Behind a spin coater a plastic supply tee hangs on a bulkhead union by this short tube alone, which also passes nitrogen at 414 kPa. Both fittings are made for 6.35 mm tube: the union, of 4.8 mm bore, takes in 11 mm and its nut covers 4 mm more, while the tee, of 4.3 mm bore, grips the last 15 mm and has its branch 18 mm beyond the tube's end. The hoses are loose, so reckon with someone tugging sideways at the branch with 90 N; one is fitted to each of 40 machines a year.

Pressure hardly matters here; bending decides. The tube is 42 mm long and leaves 12 mm bare between the two nuts. That puts the branch 12 + 15 + 18 = 45 mm from the union's nut, where 90 N gives 4.05 N m.

With 6.35 mm outside and a 4.3 mm bore the section modulus is 19.9 mm³, so the stress is about 204 MPa. Stainless 303 yields at roughly 240 MPa, so it holds, though without much in hand. A bore of 4.8 mm, like the union's, would raise the stress to 239 MPa, right at yield. The chosen bore equals the tee's, so it narrows the flow no further.

A plastic supply tube would simply fold under this load. The stub is turned and drilled from free-cutting bar, which suits 40 short pieces, then tumbled to take the burrs off and passivated.

The model, in build123d:

```python
"""Tee stub."""

from build123d import *

UP = (0, 0, 1)
RIGHT = (1, 0, 0)
BACK = (0, 1, 0)
ORIGIN = (0, 0, 0)
CUT = Mode.SUBTRACT
TUBE_D = 6.35
TEE_STUB = (TUBE_D, 4.3, 42)  # stainless: it bears 4 N m, a tug of 90 N at the branch


def facing(at, way, across=None):
    """A place whose z points along way."""
    return Location(Plane(origin=at, x_dir=across or (BACK if abs(way[0]) > 0.9 else RIGHT), z_dir=way))


def boss(d, length, points=(ORIGIN,), way=UP, mode=Mode.ADD):
    with Locations(*[facing(p, way) for p in points]):
        Cylinder(d / 2, length, align=(Align.CENTER, Align.CENTER, Align.MIN), mode=mode)


def drill(d, depth, points=(ORIGIN,), way=UP):
    boss(d, depth, points, way, CUT)


def make_tube(d, bore, length):
    with BuildPart() as p:
        boss(d, length)
        drill(bore, length)
    return p.part


result = make_tube(*TEE_STUB)
```
